- Tops a removable polypropylene debris basket, hangs it in an outer one, carries a soft seal and gives the fingers a hold.
- Datum: the outer basket's collar, top face z = 0; x = 0 in the middle, y rearward.
- Collar: outline 254 mm wide at y = −18 and 204 mm at y = 146, corners 3 mm, 1.8 mm wide at the top.
- Debris basket: its wall ends at z = 0. Inside, its mouth is 240 mm wide at y = −12 and 194 mm at y = 140, with corners of 6 mm in front and 8 mm at the rear, narrowing 3° a side downward.
- Seal: a rubber ring with a slot 1.1 mm wide and 1.6 mm deep, its middle 5.1 mm inside the collar's outline.
- Lid: a flat face at z = 6; the seal fills the space between.
- Lifting load: 50 N, with both hands.
- Chlorinated water. 20,000 a year.

The rim has to become one with a polypropylene basket, so it is polypropylene too and is welded on. Moulded separately, it can reach both outward over the collar and inward as grips, which the deep basket's own mould would not release.

It is a 2 mm plate with the collar's outline, which leaves 4 mm under the lid for the seal. A rib, 1.6 mm wide and high, stretches the seal's 1.1 mm slot and holds it without glue. Under the plate a 3 mm high spigot, 1.7 mm thick, enters the basket's mouth and centres the rim for welding.

On each side a grip, 82 mm long at its root, reaches about 16 mm into the opening. With 25 N at its edge it bends to 25 × 16 / (82 × 2² / 6) = 7 MPa. About 180 mm stays open between the grips for emptying.

CAD program (CadQuery, mm):

```python
"""Inner rim. Tops the inner basket, with a finger grip on each side and a rib for the seal. The collar's top face, z = 0 in the brief, lies at z = 252 here."""

import math
import cadquery as cq

TRAY_Z = 258  # the face that meets the basket's seal
SEAL = [(127, -18, 3), (102, 146, 3)]  # outline of the collar and of this rim
CAGE = [(136, -26, 20), (109, 154, 22)]  # outside of the outer basket's walls, at their top
PANEL_T = 8


def both(half):
    """The whole of an outline that is symmetric about x = 0."""
    return [(x, y) for x, y, _ in half] + [(-x, y) for x, y, _ in reversed(half)]


def cage(z, inset):
    """The outer basket's rounded outline at height z, drawn in by inset."""
    (_, _, low_r), (_, high_y, high_r) = CAGE
    wire = cq.Wire.makePolygon([cq.Vector(x, y, z) for x, y in both(CAGE)], close=True)
    wire = wire.fillet2D(low_r, [v for v in wire.Vertices() if v.Y < 0])
    wire = wire.fillet2D(high_r, [v for v in wire.Vertices() if v.Y > high_y - 1])
    return cq.Workplane("XY", origin=(0, 0, z)).newObject([wire]).toPending().offset2D(-inset)


CAGE_WALL = 2
SEAL_H = 4
RIM_TOP = TRAY_Z - SEAL_H
COLLAR_TOP = RIM_TOP - 2
PANEL_SET = CAGE_WALL + 0.2  # how far a filter panel lies behind the outer basket's face
INNER = PANEL_SET + PANEL_T + 3  # and the inner basket
INNER_WALL = 1.8


def seal_rib():
    outline = both(SEAL)
    inside = cq.Workplane("XY", origin=(0, 0, RIM_TOP)).polyline(outline).close().offset2D(-5.9).extrude(1.6)
    return (
        cq.Workplane("XY", origin=(0, 0, RIM_TOP))
        .polyline(outline)
        .close()
        .offset2D(-4.3)
        .extrude(1.6)
        .cut(inside)
        .edges("|Z")
        .fillet(0.3)
    )


(x0, y0, seal_r), (x1, y1, _) = SEAL

grip = (
    cq.Workplane("XY", origin=(0, 0, COLLAR_TOP))
    .polyline([(-6, -42), (-6, 42), (-24, 34), (-24, -34)])
    .close()
    .extrude(RIM_TOP - COLLAR_TOP)
    .edges("|Z and <X")
    .fillet(8)
    .rotate((0, 0, 0), (0, 0, 1), math.degrees(math.atan2(x0 - x1, y1 - y0)))
    .translate(((x0 + x1) / 2, (y0 + y1) / 2, 0))
)

rim = (
    cq.Workplane("XY", origin=(0, 0, COLLAR_TOP))
    .polyline(both(SEAL))
    .close()
    .extrude(RIM_TOP - COLLAR_TOP)
    .edges("|Z")
    .fillet(seal_r)
    .union(seal_rib())
    .union(cage(COLLAR_TOP, INNER + INNER_WALL - 0.7).extrude(-3))
    .cut(cage(COLLAR_TOP - 3, INNER + INNER_WALL + 1).extrude(RIM_TOP - COLLAR_TOP + 3, taper=1))
    .union(grip)
    .union(grip.mirror("YZ"))
)

result = rim
```
